Two of these, one on each side, join a robot's knee to its ankle servo. Coordinates are from the ankle axis, rearward then upward, in mm.

1. Servo: flat side faces with M2 threads at (-9, 38) and (9, 38); the case ends at height 41.
2. Knee plate, lying on the outside: shoulder screws of 4 diameter at (-11, 93) and (21, 84).
3. A spacer with M3 threads joins the two sides at (25.5, 76).
4. In this part's own plane lie a bush flange, 8 across, at (-11.5, 104.5), and a washer, 9 across, at (35, 92). Keep clear of both.
5. On the leg's inner side, a 3 mm lead passes through at about (16, 74).
6. The servo's peak of 4 N m is shared by the two sides.

Dry indoor use; eight a year.

All the fixings lie in one plane, so this is a flat plate. With no bends it has no hand, and one outline serves both sides of both legs. It is laser-cut from 1.5 mm 5052. The two 4 mm holes are reamed, because the shoulder screws in them locate the knee plate.

Each plate takes 2 N m. On the servo's two screws, 18 mm apart, that is 2 / 0.018 = 111 N each. A plate about 30 mm wide bends with 2000 / (1.5 × 30² / 6) = 9 MPa before its openings are counted, so there is ample margin for them.

The upper rear opening lets the lead through. A 5 mm slot and a small tapered window lie beside and below it. The top edge slopes down to the rear and passes about 2 mm under the bush flange.

The part in build123d (millimetres):

```python
"""Shin plate. Its origin is a pivot of the knee, at (-11.5, 122) from the ankle axis; x runs rearward and y upward."""

import math
from build123d import *

def polar(centre, radius, angle):
    return centre[0] + radius * math.cos(math.radians(angle)), centre[1] + radius * math.sin(math.radians(angle))


SHEET = 1.5
M2 = 2.0
M2_5 = 2.5
M3 = 3.0
CLEAR = {M2: 2.2, M2_5: 2.7, M3: 3.4}
FITTED_D = 4
SERVO_L = 53
SERVO_W = 24
SERVO_NOSE = 12
SERVO_EDGE = 3
SERVO_HOLES = [(x, y) for x in (SERVO_EDGE - SERVO_NOSE, SERVO_L - SERVO_NOSE - SERVO_EDGE) for y in (SERVO_EDGE - SERVO_W / 2, SERVO_W / 2 - SERVO_EDGE)]
SERVO_GAP = 2
TREAD, SOLE = 1, 3
FOOT_FORK_H = 28
ANKLE_FORK_H = 19.5
ANKLE_ROLL_Z = TREAD + SOLE + FOOT_FORK_H
ANKLE_WEB_Z = ANKLE_ROLL_Z + SERVO_W / 2 + SERVO_GAP + SHEET
ANKLE_PITCH_Z = ANKLE_WEB_Z + ANKLE_FORK_H
KNEE_Y, KNEE_Z = -11.5, 189  # the origin: rearward from the ankle axis, and up from the floor
ANKLE = (-KNEE_Y, ANKLE_PITCH_Z - KNEE_Z)
SHIN_SCREWS, SHIN_SPACER = [(0.5, -29), (32.5, -38)], (37, -46)
ANKLE_SCREWS = [(ANKLE[0] + y, ANKLE[1] + x) for x, y in SERVO_HOLES[2:]]


def rounded(corners):
    """A polygon through (x, y) or (x, y, corner radius)."""
    with BuildSketch() as sketch:
        with BuildLine():
            Polyline(*[c[:2] for c in corners], close=True)
        make_face()
        for x, y, radius in (c for c in corners if len(c) == 3):
            fillet(sketch.vertices().sort_by_distance((x, y, 0))[0], radius)
    face = sketch.sketch.face()
    return Sketch([face if face.normal_at().Z > 0 else -face])


def wrapped(circles):
    """An outline drawn anticlockwise round circles (x, y, radius) and along their tangents; a negative radius is hollow."""
    lines = []
    for (x0, y0, r0), (x1, y1, r1) in zip(circles, circles[1:] + circles[:1]):
        out = math.degrees(math.atan2(y1 - y0, x1 - x0) - math.acos((r0 - r1) / math.hypot(x1 - x0, y1 - y0)))
        lines.append((polar((x0, y0), r0, out), polar((x1, y1), r1, out), out))
    with BuildSketch() as sketch:
        with BuildLine():
            for (x, y, radius), (_, start, came), (end, far, goes) in zip(circles, lines[-1:] + lines, lines):
                sweep = (goes - came) % 360 if radius > 0 else -((came - goes) % 360)
                ThreePointArc(start, polar((x, y), radius, came + sweep / 2), end)
                Line(end, far)
        make_face()
    return sketch.sketch


def slots(ends, width):
    with BuildSketch() as sketch:
        for a, b in ends:
            SlotCenterPoint(((a[0] + b[0]) / 2, (a[1] + b[1]) / 2), b, width)
    return sketch.sketch


def discs(*groups):
    """Round holes, in groups of (diameter, centres)."""
    with BuildSketch() as sketch:
        for diameter, centres in groups:
            with Locations(*centres):
                Circle(diameter / 2)
    return sketch.sketch


bottom = ANKLE_SCREWS[0][1] - 4
with BuildPart() as part:
    extrude(rounded([(-6, -22.5, 5), (-1, bottom, 2), (24.5, bottom, 2), (43, -41, 5), (36, -32, 5)]), SHEET)
    extrude(slots([((7.5, -40.5), (10.5, -79))], 5), SHEET, mode=Mode.SUBTRACT)
    extrude(rounded([(17.5, -40, 1.2), (19, -56, 1.2), (29.5, -55.5, 1.2), (33, -44, 1.2)]), SHEET, mode=Mode.SUBTRACT)
    extrude(wrapped([(21, -63.5, 1.5), (21.5, -78, 1.2), (25.5, -63.5, 1.5)]), SHEET, mode=Mode.SUBTRACT)
    extrude(discs((FITTED_D, SHIN_SCREWS), (CLEAR[M3], [SHIN_SPACER]), (CLEAR[M2], ANKLE_SCREWS)), SHEET, mode=Mode.SUBTRACT)

result = part.part
```
